A digital micro servo needs the middle section of its housing, between two covers with 22.8 x 12.0 mm rims of 0.7 corner radius, and it must pass a 23.2 x 12.4 mm panel cut-out. Measured from the centre of its lower face, the upper rim lies at z = 10.3; a motor 10 wide and 8 long between flats stands at y = -6.5, up to z = 9.5, and sheds 4.2 W when stalled; a potentiometer 9.6 across at y = 5.5 fills z = 5.5 to 9.5 and passes down any push on the output. A 21.1 x 10.3 x 0.8 mm gear deck, necked to 7.9 at y = -2.7, must be carried flush with the top, four 1.2 mm screws pass at x = ±4.6, y = ±10, and the lower cover's tongues rise 0.9 inside the +y corners, out to y = 10.55. We need 100,000 a year for damp outdoor use.

The stalled motor's 4.2 W decides the material: aluminium 6063 carries heat away where a plastic wall would hold it in. Most of the shape is one constant section, so it starts as a hollow extrusion, sawn, then milled to size and anodised.

The hollow is 21.2 x 10.4 mm, which leaves 0.8 walls and only 0.1 at the motor's end flat. Between motor and far end, two ribs narrow it to 8 mm. They cradle the motor, and their tops are milled down 0.8 to carry the deck flush.

A 9.65 mm pocket, 4.8 deep from the top, cuts into the same ribs and leaves two ledges at z = 5.5. The potentiometer stands on these, so a push on the output ends in metal. The 1.6 mm screw channels open into the hollow and clear the 1.2 screws; beside them the walls thin to 0.6. Both ends have 0.15 chamfers.

The part in CadQuery (millimetres):

```python
"""Middle case."""

import cadquery as cq

LENGTH, WIDTH, CORNER_R = 22.8, 12, 0.7
CASE_H = 10.3
WALL = 0.8  # the gear deck's thickness
CASE_WALL, CASE_CHAMFER = 0.8, 0.15
ROOM_W, ROOM_L, ROOM_R = WIDTH - 2 * CASE_WALL, LENGTH - 2 * CASE_WALL, 2.15  # the sleeve's hollow, milled to size
REAR_BAY_Y = ROOM_L / 2 - ROOM_R
WAIST_W, RIB_R = 8, 0.5  # two ribs in the sleeve cradle the motor and carry the deck
SEAT_FROM = -2.7  # from here to the +y end the ribs are milled down for the deck
POT_POCKET_PLAY = 0.05  # the potentiometer stands on ledges in a pocket of the ribs, and the deck holds it down
SCREW_X, SCREW_Y, SCREW_CHANNEL_D = 4.6, 10, 1.6  # the screws pass through extruded channels in the corners
OUTPUT_Y = 5.5
MOTOR_Y = -6.5
POT_D = 9.6
POT_H = 4
POT_POCKET_D, LEDGE_DEPTH = POT_D + POT_POCKET_PLAY, WALL + POT_H


def case_room():
    """The sleeve's hollow: the motor's bay, the waist between the ribs, and a bay at the +y end."""
    motor_bay = (
        cq.Workplane("XY")
        .moveTo(-ROOM_W / 2, MOTOR_Y)
        .threePointArc((0, MOTOR_Y + ROOM_W / 2), (ROOM_W / 2, MOTOR_Y))
        .lineTo(ROOM_W / 2, -ROOM_L / 2)
        .lineTo(-ROOM_W / 2, -ROOM_L / 2)
        .close()
        .extrude(CASE_H)
        .edges("|Z and <Y")
        .fillet(ROOM_R)
    )
    waist = cq.Workplane("XY", origin=(0, MOTOR_Y, 0)).box(
        WAIST_W, REAR_BAY_Y - MOTOR_Y, CASE_H, centered=(True, False, False)
    )
    rear_bay = cq.Workplane("XY", origin=(0, REAR_BAY_Y, 0)).slot2D(ROOM_W, 2 * ROOM_R).extrude(CASE_H)
    return (
        motor_bay.union(waist)
        .union(rear_bay)
        .edges("|Z")
        .edges(cq.selectors.BoxSelector((-WIDTH, MOTOR_Y + RIB_R, -1), (WIDTH, REAR_BAY_Y - RIB_R, CASE_H + 1)))
        .fillet(RIB_R)
    )


def deck_seat():
    """The milled pocket that takes the tops off the ribs."""
    return (
        cq.Workplane("XY", origin=(0, SEAT_FROM, CASE_H - WALL))
        .box(ROOM_W, ROOM_L / 2 - SEAT_FROM, WALL, centered=(True, False, False))
        .edges("|Z")
        .fillet(ROOM_R)
    )


def screw_channels():
    return (
        cq.Workplane("XY")
        .rarray(2 * SCREW_X, 2 * SCREW_Y, 2, 2)
        .circle(SCREW_CHANNEL_D / 2)
        .extrude(CASE_H)
    )


pot_pocket = cq.Workplane("XY", origin=(0, OUTPUT_Y, CASE_H)).circle(POT_POCKET_D / 2).extrude(-LEDGE_DEPTH)

case = (
    cq.Workplane("XY")
    .box(WIDTH, LENGTH, CASE_H, centered=(True, True, False))
    .edges("|Z")
    .fillet(CORNER_R)
    .cut(case_room())
    .cut(deck_seat())
    .cut(pot_pocket)
    .faces("<Z or >Z")
    .edges()
    .chamfer(CASE_CHAMFER)
    .cut(screw_channels())
)

result = case
```
